- Carries one corner of a 2.5 kg bench centrifuge, about 6 N, and keeps it from sliding when the rotor shakes it sideways with some 6 N in all.
- Holds the machine's flat underside 8 mm above the bench.
- Fits a round well in that underside: 14 mm across at the mouth, narrowing by 1.1° a side, at least 9 mm deep. The well is smooth ABS.
- Two of the four wells hold a case screw at their far end. The foot must hide it, and come out again for repairs.
- Goes in by hand, without glue, and must stay in when the machine is lifted.
- Bench wiped with 70% alcohol.
- 12,000 a year.

Grip on the bench and a push fit in a smooth well both call for rubber. Natural rubber, compression moulded, gives the sole and the plug in one piece.

The plug is 8 long, so it clears the floor of the shallowest well. Two barbs of 7.4 radius meet a well of about 6.9 there, which squeezes them by nearly 0.5 all round. A hollow up the middle lets the plug give as it is pressed in or pulled out.

A web 3 thick closes the hollow, so the screw above is hidden. The sole widens from 16 to 18 across at the top, where its shoulder bears on the underside round the well and carries the weight. The bottom edge is rounded by 1.5.

The part in CadQuery (millimetres):

```python
"""Foot."""

import cadquery as cq

BOTTOM = 8
FOOT_D, WELL_D = 18, 14
FOOT_BARBS = [(0.1, 0), (0, 1.5), (0.4, 2), (0, 4), (0.4, 4.5), (-0.6, 8)]  # beyond the well's radius, up the plug

foot = (
    cq.Workplane("XZ")
    .polyline([
        (4, 0), (FOOT_D / 2 - 1, 0), (FOOT_D / 2, BOTTOM), *[(WELL_D / 2 + r, BOTTOM + z) for r, z in FOOT_BARBS],
        (4, BOTTOM + 8), (3.5, 4), (0, 4), (0, 1), (3, 1),
    ])
    .close()
    .revolve(360, (0, 0), (0, 1))
    .faces("<Z")
    .edges(cq.selectors.RadiusNthSelector(-1))
    .fillet(1.5)
)

result = foot
```
